This part holds one bearing of an intermediate belt shaft in a motorised exercise machine. Four go into each machine, 800 a year.

The datum is the inner face of a 4 mm S235 side plate. The hub is fixed permanently in a round hole in that plate, sized to suit. The bearing is a 6001, 12 × 28 × 8, with its inner end flush with the datum; the shaft's shoulders push it outward. The outer ring must slide in by hand, because the plate is pulled off when a belt is changed. Allow 0.2 of axial float.

A plastic cover lies 12 outside the datum. The belts load the bearing with up to 500 N across the shaft. Two opposite bores, in plates 70 apart, must line up within 0.1, also after a plate was off. Two spacers dowel the plates to each other, in 10 H7 holes that are reamed after welding.

Welding is the simplest permanent joint to a 4 mm plate, so the hub is turned from S235 bar, like the plate. A 33 mm spigot, 4 long, fills the plate's hole, and the 36 mm body outside gives a step to weld against.

Welding pulls a bore out of round and out of place. The 28.01 seat is therefore bored after welding, from the plate's two dowel holes, to hold the 0.1 alignment. The program shows it finished: the hub is first turned with a bore of 27, 7.7 deep, which leaves 0.5 all round and at the lip. The 0.01 of play lets the ring slide.

The seat is 8.2 deep for the 8 mm bearing, which gives the float. Beyond it a 1.8 lip with a 21 mm opening stops the outer ring and stays clear of the inner one. The whole hub is 10 long and leaves 2 to the cover. Chamfers of 0.5 lead the bearing in.

CAD program (CadQuery, mm):

```python
"""Counter hub."""

import cadquery as cq

plate_t = 4  # the side plate
small_bearing = (12, 28, 8)
seat_play = 0.01
end_float = 0.2
counter_hub_d = 36
hub_step = 3


def hub(d, bearing, length, lip, mouth):
    """A bearing housing, its spigot in the side plate and z = 0 on the plate's inner face."""
    spigot = cq.Workplane("XY").circle((d - hub_step) / 2).extrude(plate_t)
    body = cq.Workplane("XY", origin=(0, 0, plate_t)).circle(d / 2).extrude(length - plate_t)
    seat = cq.Workplane("XY").circle((bearing[1] + seat_play) / 2).extrude(length - lip + end_float)
    opening = cq.Workplane("XY").circle(mouth / 2).extrude(length)
    return (
        spigot.union(body)
        .cut(seat)
        .cut(opening)
        .faces("<Z or >Z")
        .edges()
        .chamfer(0.5)
    )


counter_hub_sizes = (counter_hub_d, small_bearing, small_bearing[2] + 2, 2, 21)

result = hub(*counter_hub_sizes)
```
